We need the piece that carries a slider's stepper and lets it come off without touching the screw's bearings. Measure from the bearing housing's rear face (x), the centre plane (y) and the bed (z); the screw axis is at z 24.

The housing offers a recess 33 across and 2 deep on the axis, and M2.5 threads at y ±7.5, z 5.25 and 41.25. The motor is 28 square with a pilot 22 x 2 and four M2.5 threads, 4 deep, on a square of 23. Its face must stand at x 18 to leave room for a coupling 16 across. The motor's cover, 40 wide from z 0.5 to 46 and 37 wide inside, butts at x 13.5. Its M3 screws arrive at y ±16.3, z 4.25 and 42.25.

The motor weighs 0.18 kg and gives 0.09 N m. 10,000 a year.

The job is to keep two centres in line. A spigot 32.96 across and 1.5 high enters the housing, and a 22 mm bore takes the motor's pilot. Both are cut in one set-up. The same bore runs right through and leaves the coupling 3 mm all round.

The blank is a slice of hollow 6063-T6 extrusion with the cover's outline, so the bore only needs finishing. The flange is 13.5 long. A pad 36.2 x 28 stands 4.5 beyond it to bring the motor to x 18, and fits inside the cover with 0.4 each side.

The motor's screws enter from the housing side with their heads sunk 5 deep, so nothing stands up at the joint. The mount's own screws pass above and below the pad, where a long key reaches past the motor. The cover's M3 threads are 9 deep.

The model, in build123d:

```python
"""Motor mount."""

from build123d import *

WIDTH, HEIGHT = 40, 46
SOLE_GAP = 0.5  # the mount stays clear of the bed
MID_Z = (HEIGHT + SOLE_GAP) / 2
AXIS_Z = 24
PLAY = 0.04  # off the diameter of spigots
LEAD_IN = 0.3  # chamfer of the spigot
CLEAR = {2: 2.4, 2.5: 2.9, 3: 3.4}  # clearance holes by thread
SPIGOT_D = 33
SPIGOT_H = 1.5
MOUNT_HOLES = [(y, MID_Z + z) for y in (-7.5, 7.5) for z in (-18, 18)]
MOUNT_L = 13.5
CORNER_R = 0.5
COVER_WALL = 1.5
COVER_TAP = 9
COVER_HOLES = [(y, MID_Z + z) for y in (-16.3, 16.3) for z in (-19, 19)]
MOTOR_W = 28
PILOT_D = 22
MOTOR_PAD, MOTOR_PAD_W = 4.5, WIDTH - 2 * COVER_WALL - 0.8  # reaches into the cover
MOTOR_SINK_D = 5
MOTOR_SINK = 5
MOTOR_HOLES = [(y, AXIS_Z + z) for y in (-11.5, 11.5) for z in (-11.5, 11.5)]
STANDING = (Align.CENTER, Align.CENTER, Align.MIN)


def across(x):
    """The cross plane at x; its sketch coordinates are y and z."""
    return Plane.YZ.offset(x)


def facing(x, points, way=1):
    """Places on a cross face that looks toward the motor (1) or away from it (-1)."""
    return [Location((x, y, z), (0, 90 * way, 0)) for y, z in points]


def on_axis(x, way=1):
    return facing(x, [(0, AXIS_Z)], way)[0]


def motor_outline(radius=CORNER_R):
    with BuildSketch() as outline, Locations((0, MID_Z)):
        RectangleRounded(WIDTH, HEIGHT - SOLE_GAP, radius)
    return outline.sketch


with BuildPart() as mount:
    extrude(across(0) * motor_outline(), MOUNT_L)
    with BuildSketch(across(MOUNT_L)), Locations((0, AXIS_Z)):
        Rectangle(MOTOR_PAD_W, MOTOR_W)
    extrude(amount=MOTOR_PAD)
    with Locations(on_axis(0, -1)):
        Cylinder((SPIGOT_D - PLAY) / 2, SPIGOT_H, align=STANDING)
        chamfer(mount.edges().sort_by(Axis.X)[0], LEAD_IN)
        Hole(PILOT_D / 2)
    with Locations(*facing(0, MOTOR_HOLES, -1)):
        CounterBoreHole(CLEAR[2.5] / 2, MOTOR_SINK_D / 2, MOTOR_SINK)
    with Locations(*facing(0, MOUNT_HOLES)):
        Hole(CLEAR[2.5] / 2)
    with Locations(*facing(MOUNT_L, COVER_HOLES)):
        Hole(3 / 2, COVER_TAP)

result = mount.part
```
